- Fixed body of a corner clamp that holds two boards at 90°; 30,000 a year, indoor use.
- Datum: outer corner O of a square, bench at z = 0. "Along" runs on the diagonal from O, "across" is square to it.
- Boards: outer faces 13 mm inside the square's sides, edges at z = 19. Guide each over 80 × 28 mm; leave 35 mm free at the joint.
- Nut: 24 mm round, at 179 along. Lower trunnion 9.94 mm, z = 20 to 23. The upper one runs in a 3 mm plate: underside z = 49, back edge 185 along, 53 mm wide, M4 screws at 178.05 along, 20 across.
- Spindle: 12 mm, z = 36, swings 20° each way.
- Jaw, wide open: back at 158 along; its lower tongue must stop at 161, z = 20 to 23.
- Two M8 or M10 bench bolts, heads below z = 19.
- Loads: 1,130 N on each board, 800 N backwards on each trunnion.
- Room: 170 mm square.

Die-cast A380 suits this number and gives a light ribbed shell: 2.5 mm walls, a 4.5 mm deck and ribs below. The fences are 95 mm long and rise 33 mm over the floor. They are cored, and cast with 1° of draft, so their clamping faces are milled square afterwards. Bending at the floor is mild: 1,130 N × 17 mm over walls 10 mm apart gives about 9 MPa on average, though corners will see more.

Floor and fences stop 42 mm short of the joint. Each bolt slot is 11 mm wide and lies in a pocket 11.5 mm deep; an M10 head and washer take 8.4 mm.

Two hollow posts flank the nut. A milled lip behind the plate's seat takes the upper 800 N, so the M4 screws need not. The lower trunnion turns in a bored 10 mm socket. The socket's seat has a nose that reaches forward to 161 mm and stops the jaw.

The model, in CadQuery:

```python
"""Base."""

from math import hypot, radians, sqrt, tan

import cadquery as cq

ROOT2 = sqrt(2)
SIDE = 150
FLOOR = 19  # the boards' edges lie here
HEIGHT = 52
WALL = 2.5
DECK = 4.5
OUTER_DRAFT, INNER_DRAFT = 1, 2
CORNER_R, BLEND_R = 1.2, 0.8
FENCE_LENGTH, FENCE = 95, 13
FENCE_START = SIDE - FENCE_LENGTH
FENCE_CAST = 14.2  # as cast, at z = 0; the clamping face is then milled square
FENCE_CORE, FENCE_CORE_R, FENCE_WEB = 11.3, 2, 3.5  # a web crosses the hollow fence at its rib, and one closes its far end
OPENING = [(FENCE_START, 17.5), (82, 47), (82, 66)]  # one half of the corner opening
OPENING_RIM, LEDGE, LEDGE_Z, OPENING_DRAFT = 3.5, 0.8, 4.5, 6
PAD_X, PAD_START, PAD_TIP, PAD_Z = 118.5, 47, 7.5, 4
SLOT_AT, SLOT_LENGTH, SLOT_WIDTH = (135.5, 64), 33, 11  # for M10 bench bolts (ISO 273), or M8 with large washers
SLOT_RIM = 2
PAD_WALL = 3.5  # round and under each bolt pocket
RIB, RIB_AT, RIB_Z = 2.5, 101, 9
PAD_GUSSET = 2  # each cross rib sweeps up to its pad
RIM_GUSSET, RIM_GUSSET_Z = 11, 3  # and to the opening's rim
SPINE, SPINE_Z = 2.5, 2  # the middle rib rises to the back wall
RAMP_START, RAMP_Z = 23.5, 6.5  # each branch rises to its fence
EJECTOR_D, EJECTOR_MARK, RIM_BOSS = 5.5, 0.5, 5
EJECTOR_ON_RIM, EJECTOR_ON_PAD = (85.5, 66), (122.5, 66)
FORK_AT, FORK_D = 100, 6  # the raised ejector pad where the ribs fork
POST_FRONT, POST_BACK, POST_IN, POST_OUT = 164, 190, 12.5, 28
POST_CUT = 5.5  # the posts' front corners are cut off
POST_ROOF = 7
AXIS_Z = 36  # of the spindle
NUT_AT = 179
SEAT_D, SOCKET_DEPTH, SILL = 18, 3.5, 4  # the nut's seat between the posts
STOCK = 0.5  # the socket is bored, and the cover plate's seat and lips are milled
STOP_WIDTH = 8  # the seat's nose, the lower of the two open stops
PIVOT_HOLE, PIVOT_GAP = 10, 26  # the holes are reamed or bored H7
PLATE_T = 3
PLATE_FRONT = 13.5
PLATE_BACK = 6
TONGUE = 9
SCREW_AT = [(-1, 20), (-1, -20)]  # from the pivot
DRAW = 0.05  # each plate passes its thrust to a lip; the tapped holes lie so much nearer
POST_TAPS = [(x + DRAW, y) for x, y in SCREW_AT]
SCREW_D = 4
SEAT_Z, POST_TOP = AXIS_Z - PIVOT_GAP / 2, AXIS_Z + PIVOT_GAP / 2
JAW_PIVOT = 36.5
STOP_TAB = 50
OPEN_APEX = NUT_AT - PLATE_FRONT - STOP_TAB  # wide open, the tab meets the cover plate and the jaw plate's tongue the seat's nose
DIAGONAL = cq.Plane(origin=(0, 0, 0), xDir=(1, 1, 0), normal=(1, -1, 0))  # the base's plane of symmetry


def on_diagonal(along, across):
    return (along - across) / ROOT2, (along + across) / ROOT2


def polygon(points, mirrored=None):
    """The points, counterclockwise; mirrored gives the other half from each point."""
    points = [tuple(p) for p in points] + ([mirrored(*p) for p in reversed(points)] if mirrored else [])
    area = sum(x0 * y1 - x1 * y0 for (x0, y0), (x1, y1) in zip(points, points[1:] + points[:1]))
    return points if area > 0 else points[::-1]


def over_diagonal(x, y):
    return y, x


def inset(points, amount):
    """The polygon with each of its sides moved in by amount."""
    moved = []
    for (x0, y0), (x, y), (x1, y1) in zip(points[-1:] + points[:-1], points, points[1:] + points[:1]):
        before, after = hypot(x - x0, y - y0), hypot(x1 - x, y1 - y)
        ax, ay = (x - x0) / before, (y - y0) / before
        bx, by = (x1 - x) / after, (y1 - y) / after
        mitre = amount / (1 + ax * bx + ay * by)
        moved.append((x - mitre * (ay + by), y + mitre * (ax + bx)))
    return moved


def rounded(prism, corner=0, edge=0, rim=">Z"):
    """Corner rounds the walls' corners, edge the far rim."""
    if corner:
        prism = prism.edges().filter(lambda e: e.BoundingBox().zlen > 1).fillet(corner)
    if edge:
        prism = prism.edges(rim).fillet(edge)
    return prism


def drafted(outline, z0, z1, angle, corner=0, edge=0):
    """A prism from z0 to z1 whose walls lean in by angle; corner rounds its walls' corners, edge its far rim."""
    lean = abs(z1 - z0) * tan(radians(angle))
    near = [cq.Vector(x, y, z0) for x, y in outline]
    far = [cq.Vector(x, y, z1) for x, y in inset(outline, lean)]
    walls = [[near[i - 1], near[i], far[i], far[i - 1]] for i in range(len(near))]
    faces = [cq.Face.makeFromWires(cq.Wire.makePolygon(points, close=True)) for points in [near, far, *walls]]
    prism = cq.Workplane(obj=cq.Solid.makeSolid(cq.Shell.makeShell(faces)))
    return rounded(prism, corner, edge, ">Z" if z1 > z0 else "<Z")


def drafted_round(at, radius, z0, z1, angle, seam=45):
    """A round prism from z0 to z1 whose wall leans in by angle; its seam faces the given way."""
    start, axis = cq.Vector(*at, z0), cq.Vector(0, 0, z1 - z0)
    height = abs(z1 - z0)
    cone = cq.Solid.makeCone(radius, radius - height * tan(radians(angle)), height, start, axis)
    return cq.Workplane(obj=cone.rotate(start, start + axis, seam))


def drafted_slot(length, width, z1):
    """A slot at SLOT_AT, from the underside to z1, that widens upwards."""
    r, end = width / 2, (length - width) / 2
    wide = r + z1 * tan(radians(INNER_DRAFT))
    half_round = cq.Solid.makeCone(r, wide, z1, cq.Vector(0, end, 0), cq.Vector(0, 0, 1), 180)
    return (
        cq.Workplane("XZ")
        .polyline([(-r, 0), (r, 0), (wide, z1), (-wide, z1)]).close()
        .extrude(end, both=True)
        .union(half_round)
        .union(half_round.rotate(cq.Vector(0, 0, 0), cq.Vector(0, 0, 1), 180))
        .translate((*SLOT_AT, 0))
    )


def pair(shape):
    """A feature of the base and its twin across the diagonal."""
    return shape.mirror(DIAGONAL.zDir, union=True)


def box(x0, x1, y0, y1):
    return polygon([(x0, y0), (x1, y0), (x1, y1), (x0, y1)])


def diagonal_box(x0, x1, y0, y1):
    return polygon([on_diagonal(*p) for p in box(x0, x1, y0, y1)])


BASE_OUTLINE = polygon([*OPENING[::-1], (FENCE_START, 0), (SIDE, 0), (SIDE, SIDE - POST_OUT * ROOT2), on_diagonal(POST_BACK, -POST_OUT)], over_diagonal)
WINDOW = polygon([[2 * a - b for a, b in zip(*OPENING[:2])], *OPENING[1:]], over_diagonal)  # the opening, its sides drawn on
PAD = polygon([(SIDE, PAD_TIP), (SIDE + 20, PAD_TIP), on_diagonal(POST_BACK + 20, WALL - POST_OUT), (PAD_X, PAD_X - (POST_OUT - WALL) * ROOT2), (PAD_X, PAD_START)])
POST = polygon([on_diagonal(along, -across) for along, across in [
    (POST_BACK, POST_IN), (POST_BACK, POST_OUT), (POST_FRONT + POST_CUT, POST_OUT),
    (POST_FRONT, POST_OUT - POST_CUT), (POST_FRONT, POST_IN + POST_CUT), (POST_FRONT + POST_CUT, POST_IN)]])
NUT_XY = on_diagonal(NUT_AT, 0)
POST_SCREWS = [on_diagonal(NUT_AT + x, y) for x, y in POST_TAPS]
LIP_AT = NUT_AT + PLATE_BACK


def base_outside():
    """Deck, fences and posts as the die's cavity forms them."""
    nose = OPEN_APEX + JAW_PIVOT + TONGUE - (SEAT_Z - PLATE_T) * tan(radians(OUTER_DRAFT))
    plate_seat = (  # the cover plate's seat leaves a lip behind it
        cq.Workplane("XY", origin=(0, 0, POST_TOP + STOCK))
        .polyline(diagonal_box(POST_FRONT - 1, LIP_AT - STOCK, -POST_OUT, 0)).close()
        .extrude(PLATE_T)
    )
    post = drafted(POST, 0, POST_TOP + PLATE_T, OUTER_DRAFT, CORNER_R).cut(plate_seat)
    base = drafted(BASE_OUTLINE, 0, FLOOR, OUTER_DRAFT, CORNER_R)
    base = base.cut(drafted(inset(WINDOW, -LEDGE), LEDGE_Z, FLOOR + 1, -OPENING_DRAFT, CORNER_R))
    # a sunk pocket round each slot keeps the bolt's head under the work
    base = base.cut(pair(drafted(inset(PAD, PAD_WALL), FLOOR, PAD_Z + PAD_WALL, INNER_DRAFT, 2 * CORNER_R, BLEND_R)))
    base = base.union(pair(drafted(box(FENCE_START, SIDE, 0, FENCE_CAST), 0, HEIGHT, OUTER_DRAFT, CORNER_R, BLEND_R)))
    base = base.union(pair(post))
    seat = (  # for the nut, tied to the sill between the posts
        drafted(diagonal_box(POST_BACK - SILL, POST_BACK, -POST_IN - WALL, POST_IN + WALL), 0, SEAT_Z, OUTER_DRAFT)
        .union(drafted(diagonal_box(nose, NUT_AT, -STOP_WIDTH / 2, STOP_WIDTH / 2), 0, SEAT_Z, OUTER_DRAFT))
        .union(drafted_round(NUT_XY, SEAT_D / 2, 0, SEAT_Z, OUTER_DRAFT))
    )
    base = base.union(seat)
    foot = cq.Vector(*NUT_XY, FLOOR)
    base = base.edges().filter(
        lambda e: abs(e.Center().z - FLOOR) < 1e-3 and (e.Center() - foot).Length < SEAT_D / 2 + 1
    ).fillet(BLEND_R)
    base = base.cut(drafted_round(NUT_XY, PIVOT_HOLE / 2 - STOCK, SEAT_Z, SEAT_Z - SOCKET_DEPTH + STOCK, 2 * INNER_DRAFT))
    return base.cut(pair(drafted_slot(SLOT_LENGTH, SLOT_WIDTH, FLOOR)))


def rim_hollow(z1):
    """The underside's hollow up to z1, within the outer walls and the opening's rim."""
    return (
        drafted(inset(BASE_OUTLINE, WALL), 0, z1, INNER_DRAFT)
        .cut(drafted(inset(WINDOW, -OPENING_RIM), 0, z1, -INNER_DRAFT))
        .cut(pair(drafted_round(EJECTOR_ON_RIM, RIM_BOSS / 2, 0, z1, -INNER_DRAFT, seam=225)))
    )


def slot_boss():
    """The rim round a bench bolt's slot, joined to the side wall."""
    reach = SLOT_WIDTH / 2 + SLOT_RIM
    half = SLOT_LENGTH / 2 + SLOT_RIM
    wide = half + PAD_Z * tan(radians(INNER_DRAFT))
    beyond = cq.Workplane("XY", origin=(*SLOT_AT, 0)).box(SIDE, SIDE, SIDE, centered=(False, True, True))
    to_wall = (
        cq.Workplane("YZ", origin=(*SLOT_AT, 0))
        .polyline([(-half, 0), (half, 0), (wide, PAD_Z), (-wide, PAD_Z)]).close()
        .extrude(SIDE - SLOT_AT[0])
    )
    return drafted_slot(2 * half, 2 * reach, PAD_Z).cut(beyond).union(to_wall)


def base_ramps():
    """Where the ribs rise to the fences, the pads, the opening's rim and the back wall."""
    x = OPENING[1][0] + OPENING_RIM
    to_fence = (
        cq.Workplane("YZ", origin=(RIB_AT, 0, 0))
        .polyline([(0, RAMP_Z), (FENCE_CORE, RAMP_Z), (RAMP_START, RIB_Z), (0, RIB_Z)]).close()
        .extrude(2 * RIB, both=True)
    )
    gussets = (
        cq.Workplane("XZ", origin=(0, SLOT_AT[1], 0))
        .polyline([(x, RIM_GUSSET_Z), (x + RIM_GUSSET, RIB_Z), (x, RIB_Z)]).close()
        .polyline([(PAD_X, RIB_Z - PAD_GUSSET), (PAD_X, RIB_Z), (PAD_X - 2 * PAD_GUSSET, RIB_Z)]).close()
        .extrude(2 * RIB, both=True)
    )
    spine = (
        cq.Workplane(DIAGONAL)
        .polyline([(FORK_AT * ROOT2 + FORK_D, RIB_Z), (POST_BACK, SPINE_Z), (POST_BACK, RIB_Z)]).close()
        .extrude(2 * SPINE, both=True)
    )
    return pair(to_fence.union(gussets)).union(spine)


def base_cells():
    """The hollows between the ribs."""
    top = FLOOR - DECK

    def rib(outline):
        return drafted(outline, 0, top, -INNER_DRAFT)

    cells = (
        rim_hollow(top)
        .cut(pair(rib(PAD)))
        .cut(pair(rib(box(RIB_AT - RIB / 2, RIB_AT + RIB / 2, 0, RIB_AT))))
        .cut(pair(rib(box(OPENING[1][0], SLOT_AT[0], SLOT_AT[1] - RIB / 2, SLOT_AT[1] + RIB / 2))))
        .cut(rib(diagonal_box(RIB_AT * ROOT2, POST_BACK, -SPINE / 2, SPINE / 2)))
        .cut(drafted_round((FORK_AT, FORK_AT), FORK_D / 2, 0, top, -INNER_DRAFT))
    )
    return [rounded(cq.Workplane(obj=cell), CORNER_R, BLEND_R) for cell in cells.solids().vals()]


def base_hollow():
    """What the die's core takes out of the underside."""
    hollow = rounded(rim_hollow(RIB_Z).cut(pair(drafted(PAD, 0, RIB_Z, -INNER_DRAFT))), CORNER_R)

    def wall_corner(edge):  # the slot bosses' own walls already run on smoothly
        at = edge.Center()
        return edge.BoundingBox().zlen > 1 and abs(max(at.x, at.y) - SLOT_AT[0]) > SLOT_WIDTH / 2 + SLOT_RIM + 1

    under_pads = (
        rim_hollow(PAD_Z)
        .cut(pair(slot_boss()))
        .edges().filter(wall_corner).fillet(CORNER_R)
        .edges(">Z").fillet(BLEND_R)
    )
    hollow = hollow.union(under_pads).cut(base_ramps())
    for cell in base_cells():
        hollow = hollow.union(cell)
    web = RIB_AT - FENCE_WEB / 2, RIB_AT + FENCE_WEB / 2
    hollow = hollow.cut(pair(drafted(box(*web, 0, FENCE_CORE + 1), RAMP_Z, FLOOR, -2 * INNER_DRAFT)))
    for x0, x1 in (FENCE_START + WALL, web[0]), (web[1], SIDE - FENCE_WEB):
        hollow = hollow.union(pair(drafted(box(x0, x1, WALL, FENCE_CORE), 0, HEIGHT - DECK, INNER_DRAFT, FENCE_CORE_R, BLEND_R)))
    hollow = hollow.union(pair(drafted(inset(POST, WALL), 0, POST_TOP - POST_ROOF, INNER_DRAFT, CORNER_R, BLEND_R)))
    for at, z in (EJECTOR_ON_PAD, PAD_Z), (EJECTOR_ON_RIM, 0):
        marks = (
            cq.Workplane("XY", origin=(0, 0, z))
            .pushPoints([at, over_diagonal(*at)])
            .cylinder(2 * EJECTOR_MARK, EJECTOR_D / 2)
        )
        hollow = hollow.union(marks)
    return hollow.cut(cq.Workplane("XY", origin=(FORK_AT, FORK_AT, RIB_Z)).cylinder(2 * EJECTOR_MARK, FORK_D / 2))


def base_casting():
    return base_outside().cut(base_hollow())


clamping_faces = pair(  # both milled square
    cq.Workplane("XY", origin=(0, 0, FLOOR))
    .polyline(box(FENCE_START, SIDE, FENCE, FENCE_CAST + 1)).close()
    .extrude(HEIGHT - FLOOR)
)
cover_seat = (  # the cover plate's seat and both lips
    cq.Workplane("XY", origin=(0, 0, POST_TOP))
    .polyline(diagonal_box(POST_FRONT - 1, LIP_AT, -POST_OUT, POST_OUT)).close()
    .extrude(HEIGHT - FLOOR)
)
base = base_casting().cut(clamping_faces).cut(cover_seat)
base = base.copyWorkplane(cq.Workplane("XY", origin=(*NUT_XY, SEAT_Z))).hole(PIVOT_HOLE, SOCKET_DEPTH)
base = (
    base.copyWorkplane(cq.Workplane("XY", origin=(0, 0, POST_TOP)))
    .pushPoints(POST_SCREWS)
    .hole(SCREW_D, POST_ROOF + 1)
)

result = base
```
